This plate closes the motor housing at each end of a test table's inner axis; eight a year. Zero is the housing's face, positive outward, and x and y lie in it.

- **Housing:** 230 mm bore, 8 M8 on 290; 25 mm cable ways at x ±145.
- **Motor stator:** its face at −4, hung by 8 M5 on 216. Its lead leaves at y −108.
- **Outside:** a lock or an encoder, 204 mm round, with a 100 mm centring spigot 5 long, 6 M6 × 25 screws on 180 that leave 15 mm for the thread, and an 8 mm dowel at y −90. The turning hub inside is 80 mm across.
- **One end only:** a sheet hood of 326.2 mm inside diameter slips over the plate, held by four radial M5; an M6 earth stud.
- **Other end:** a cage stands on the plate with a flat foot, 10 mm thick and 244 mm in the bore, under the same 8 M8.

The lock holds 300 N m, and the encoder must run true to the housing's bore. Low mass matters, because the plate rides on a moving frame.

The encoder's truth passes through this plate, so one piece carries both registers: a 229.94 mm spigot in the housing's bore and a 100 mm bore for the lock or encoder.

The plate is 326 mm across and 12 mm thick. The spigot adds 4 mm, so the stator hangs exactly at −4, and the M6 threads run through the full 16 mm, enough for 15 mm of screw. At 300 N m each M6 on the 180 mm circle takes 300 / 0.09 / 6 = 560 N, which the clamped joint holds by friction.

The 10 mm lead hole at y −108 starts 1 mm outside the 204 mm unit. The rim takes the hood's four radial M5 at half its thickness.

Both ends get every hole, hood threads and earth stud included, so there is one piece and one program. It is milled from aluminium 6061-T6 plate on both sides: light, with good threads, and cheap at eight a year. Black anodising finishes it, but its seat on the housing and the earth stud's spot stay bare.

The part in CadQuery (millimetres):

```python
"""Roll motor plate."""

import cadquery as cq

THREAD_PITCH = {5: 0.8, 6: 1}
CLEARANCE = {5: 5.5, 8: 9}
LEAD_IN = 1
DRILL_POINT = 0.3  # times the drill
PILOT_PLAY = 0.06

LINK_STUD = 6  # earths a gimbal
ROLL_WAYS, ROLL_WAY_D = [(-145, 0), (145, 0)], 25  # cable ways; they pass an M17 plug
HOOD_SCREW, HOOD_REACH = 5, 12
PLATE_SPIGOT = 4

stator = 230
lead = ([(0, -108)], 10)  # spots and diameter of the holes for the motor's lead
plate_d, plate_t = 326, 12  # outside, thickness
tail = 60
register = tail + 40
unit_dowel = (8, [(0, -90)])
MIDDLE_EARTH = (-92, 92)  # on the motor plate under the hood

spigot, bore = stator - PILOT_PLAY, register

plate = (
    cq.Workplane("XY")
    .circle(spigot / 2)
    .extrude(-PLATE_SPIGOT)
    .faces("<Z")
    .edges()
    .chamfer(LEAD_IN)
    .union(cq.Workplane("XY").circle(plate_d / 2).extrude(plate_t))
)

plate = (
    cq.Workplane("XY", origin=(0, 0, plate_t))
    .add(plate)
    .pushPoints([(0, 0)]).hole(bore)
    .polarArray(290 / 2, 22.5, 360, 8).hole(CLEARANCE[8])  # plate screws
    .polarArray(216 / 2, 22.5, 360, 8).hole(CLEARANCE[5])  # stator screws
    .polarArray(180 / 2, 0, 360, 6).hole(6)  # unit screws, tapped
    .pushPoints(unit_dowel[1]).hole(unit_dowel[0])
    .pushPoints(lead[0]).hole(lead[1])
    .pushPoints(ROLL_WAYS).hole(ROLL_WAY_D)
    .pushPoints([MIDDLE_EARTH]).hole(LINK_STUD)
)

# Four tapped holes on the rim for the hood, each facing outward
rim = plate_d / 2
drill = HOOD_SCREW - THREAD_PITCH[HOOD_SCREW]
drilled = HOOD_REACH + 3 * THREAD_PITCH[HOOD_SCREW]
hood_hole = (
    cq.Workplane("XZ", origin=(0, 0, plate_t / 2))
    .polyline([
        (rim, 0),
        (rim, HOOD_SCREW / 2),
        (rim - HOOD_REACH, HOOD_SCREW / 2),
        (rim - HOOD_REACH, drill / 2),
        (rim - drilled, drill / 2),
        (rim - drilled - DRILL_POINT * drill, 0),
    ])
    .close()
    .revolve(360, (0, 0), (1, 0))
)
for angle in (45, 135, 225, 315):
    plate = plate.cut(hood_hole.rotate((0, 0, 0), (0, 0, 1), angle))

result = plate
```
